- Holds a 6 kg pick and place unit on an upright 25 mm h7 column, and must come loose for height and angle setting.
- Datum: the back plate's rear face, midway between its two dowels.
- Column: axis 26 mm behind the face, on the centreline, entering from below.
- Back plate: 5 mm dowels at (±31, 0), standing out 7 mm; M8 threads at (±31, −18); M6 threads at (±31, 18).
- Room: the motor plate begins 32 mm above the datum; the back plate ends 35 mm below it.
- Load: the weight, plus 17 N from side to side every cycle, about 100 mm in front of the column.
- Indoors; 300 a year.

The side load tries to turn the unit on its column with 17 N × 100 mm = 1.7 N m. Two M6 pinch screws, if only 2 kN each reaches the column, hold about 0.15 × 4,000 N × 25 mm = 15 N m.

The section would suit an extrusion, but 300 clamps of 58 mm use only 17 m a year, too little for a die. So it is milled from solid 6061-T6, bored, and slit last.

The 58 mm height grips over more than two column diameters and leaves 3 mm below the motor plate. The body is 44 mm wide with 9.5 mm beside the bore. A 2 mm slit opens to the rear, and the pinch screws cross it 35 mm apart, threaded into one jaw. A 10 mm flange, 80 mm wide, takes the dowels and the four screws. The bore has a 1 mm chamfer at its lower end, where the column enters.

The part in build123d (millimetres):

```python
"""Column clamp."""

from build123d import *

CLEAR = {3: 3.4, 4: 4.5, 5: 5.5, 6: 6.6, 8: 9.0}
CBORE = {4: (7.5, 4.5), 5: (9.5, 5.5), 6: (11, 6.5)}  # diameter, depth
EDGE = 0.3  # broken edges, mouths of tapped and reamed holes
LEAD_IN = 0.5  # mouths of bores, ends of shafts
CLAMP_H = 58
CLAMP_L = 50
CLAMP_FLANGE_W = 80
CLAMP_FLANGE_T = 10
CLAMP_W = 44
COLUMN_D, COLUMN_AT = 25, 26
CLAMP_SLIT = 2
CLAMP_PINCH_AT, CLAMP_PINCH_PITCH, CLAMP_PINCH_MOUTH = 43, 35, 7.5
CLAMP_X, CLAMP_ROW, CLAMP_CSK_D = 31, 18, 13.5
CLAMP_BOLTS = [(s * CLAMP_X, -CLAMP_ROW) for s in (1, -1)]
CLAMP_SUNK = [(s * CLAMP_X, CLAMP_ROW) for s in (1, -1)]
CLAMP_DOWELS = [(s * CLAMP_X, 0) for s in (1, -1)]
UP = (Align.CENTER, Align.CENTER, Align.MIN)


def turned(points):
    """A solid of revolution about Z from (radius, height) corners."""
    with BuildPart() as part:
        with BuildSketch(Plane.XZ):
            Polygon(*points, align=None)
        revolve(axis=Axis.Z)
    return part.part


def through(d, t, top=EDGE, bottom=EDGE):
    """A hole from Z = 0 to t with chamfered mouths."""
    r = d / 2
    low = [(r + bottom, 0), (r, bottom)] if bottom else [(r, 0)]
    high = [(r, t - top), (r + top, t)] if top else [(r, t)]
    return turned([(0, 0), *low, *high, (0, t)])


def rim(part, end):
    """The outer edges of the lowest (0) or highest (-1) faces."""
    return [e for f in part.faces().filter_by(Plane.XY).group_by(Axis.Z)[end] for e in f.outer_wire().edges()]


with BuildPart() as part:
    Box(CLAMP_FLANGE_W, CLAMP_H, CLAMP_FLANGE_T, align=UP)
    Box(CLAMP_W, CLAMP_H, CLAMP_L, align=UP)
    chamfer(rim(part, 0) + rim(part, -1), EDGE)
    with Locations(Pos(0, -CLAMP_H / 2, COLUMN_AT) * Rot(X=-90)):  # takes a 25 h7 column from below
        add(through(COLUMN_D, CLAMP_H, 0, 2 * LEAD_IN), mode=Mode.SUBTRACT)
    with Locations((0, 0, COLUMN_AT)):
        Box(CLAMP_SLIT, CLAMP_H, CLAMP_L, align=UP, mode=Mode.SUBTRACT)
    for y in (CLAMP_PINCH_PITCH / 2, -CLAMP_PINCH_PITCH / 2):
        with Locations(Pos(CLAMP_W / 2, y, CLAMP_PINCH_AT) * Rot(Y=90)):
            CounterBoreHole(CLEAR[6] / 2, CBORE[6][0] / 2, CBORE[6][1], CLAMP_W / 2)
        with Locations(Pos(-CLAMP_W / 2, y, CLAMP_PINCH_AT) * Rot(Y=-90)):
            CounterSinkHole(6 / 2, CLAMP_PINCH_MOUTH / 2, CLAMP_W / 2, 90)
    with Locations(Plane.XY.offset(CLAMP_FLANGE_T)):
        with Locations(CLAMP_BOLTS):
            Hole(CLEAR[8] / 2)
        with Locations(CLAMP_SUNK):
            CounterSinkHole(CLEAR[6] / 2, CLAMP_CSK_D / 2, counter_sink_angle=90)
    with Locations(CLAMP_DOWELS):
        add(through(5, CLAMP_FLANGE_T, 0, EDGE), mode=Mode.SUBTRACT)

result = part.part
```
